A small mast holds the satellite antenna clear of the drone's power cables and lies down for transport. We need its foot, 500 a year.

The foot stands on a boom clamp with a level top, 58 mm across the boom and 12 mm along it, with two M3 bolts 49 mm apart across the boom. Datum: the middle of that top, X outward along the boom, Y to the left. The mast's pivot axis is level and passes through (0, -10), 13.5 mm up. Lying, the mast points 151° clockwise from X.

The mast ends in an 8 mm square knuckle that reaches 4 mm behind its pivot. Its lower heel is rounded, so it can turn upright, and the other is square. An M3 hexagon screw, 5.5 mm across flats, passes through the pivot to a thumb nut.

The mast must stop both lying and upright, stay put by friction, and not loosen its nut when raised and lowered daily. At 3 g it loads the pivot with about 0.15 N m.

The foot needs a base, two ears and two stops. Milled from aluminium bar it is one stiff piece, and 500 a year don't justify a mould.

The base is 20 x 58 x 3 mm and takes the clamp's two bolts. The ears are 4 mm thick, turned to the mast's lying direction, with an 8.3 mm slot for the 8 mm knuckle.

The floor between the ears lies 4 mm below the pivot, half the knuckle's width. The knuckle's side rests on it when the mast lies, its end when the mast stands, so one face makes both stops.

One ear has a slot 5.6 mm wide, open at the top. The screw's hexagon head sits in it and cannot turn. Its head bears on the knuckle itself, so the thumb nut draws the knuckle against the other ear and sets the friction there. Raising the mast can't turn the screw, and so can't undo the nut.

The model, in OpenSCAD:

```openscad
// Mast foot. Stands on a boom clamp. The floor between its ears stops the mast both lying and upright.
// A slot in one ear keys the screw's hexagon head, so that the thumb nut draws the knuckle against the other and the mast can't undo it.

$fn = 96;

M3_CLOSE = 3.1;
M3_CLEAR = 3.4;
CLAMP_PITCH = 49;
CLAMP_W = 58;
CLAMP_H = 16.5;
MAST_V = -10;
MAST_TURN = -151;
MAST_PIVOT_Z = 30;
FOOT_W = 20;
FOOT_T = 3;
FOOT_EAR = 4;
FOOT_EAR_L = 13;
FOOT_PLAY = 0.3;
FOOT_KEY = [5.6, 3.4];  // the key: a slot for an M3 hexagon head
KNUCKLE_W = 8;
FOOT_PIVOT_Z = MAST_PIVOT_Z - CLAMP_H;
FOOT_SLOT_W = KNUCKLE_W + FOOT_PLAY;

module box_on_floor(x, y, z) {
    translate([-x / 2, -y / 2, 0])
        cube([x, y, z]);
}

module plate() {
    linear_extrude(FOOT_T)
        difference() {
            offset(r = 3)
                square([FOOT_W - 2 * 3, CLAMP_W - 2 * 3], center = true);
            for (y = [-1, 1] * CLAMP_PITCH / 2)
                translate([0, y])
                    circle(d = M3_CLEAR);
        }
}

module fork() {
    difference() {
        box_on_floor(FOOT_EAR_L, FOOT_SLOT_W + 2 * FOOT_EAR, FOOT_PIVOT_Z + 5);
        translate([0, 0, FOOT_PIVOT_Z - KNUCKLE_W / 2])
            box_on_floor(2 * FOOT_EAR_L, FOOT_SLOT_W, 20);
        translate([0, 0, FOOT_PIVOT_Z])
            rotate([-90, 0, 0])
                cylinder(d = M3_CLOSE, h = 20);
        translate([-FOOT_KEY[0] / 2, -10, FOOT_PIVOT_Z - FOOT_KEY[1]])
            cube([FOOT_KEY[0], 10, 20]);
    }
}

union() {
    plate();
    translate([0, MAST_V, 0])
        rotate([0, 0, MAST_TURN])
            translate([0, -FOOT_PLAY / 2, 0])
                fork();
}
```
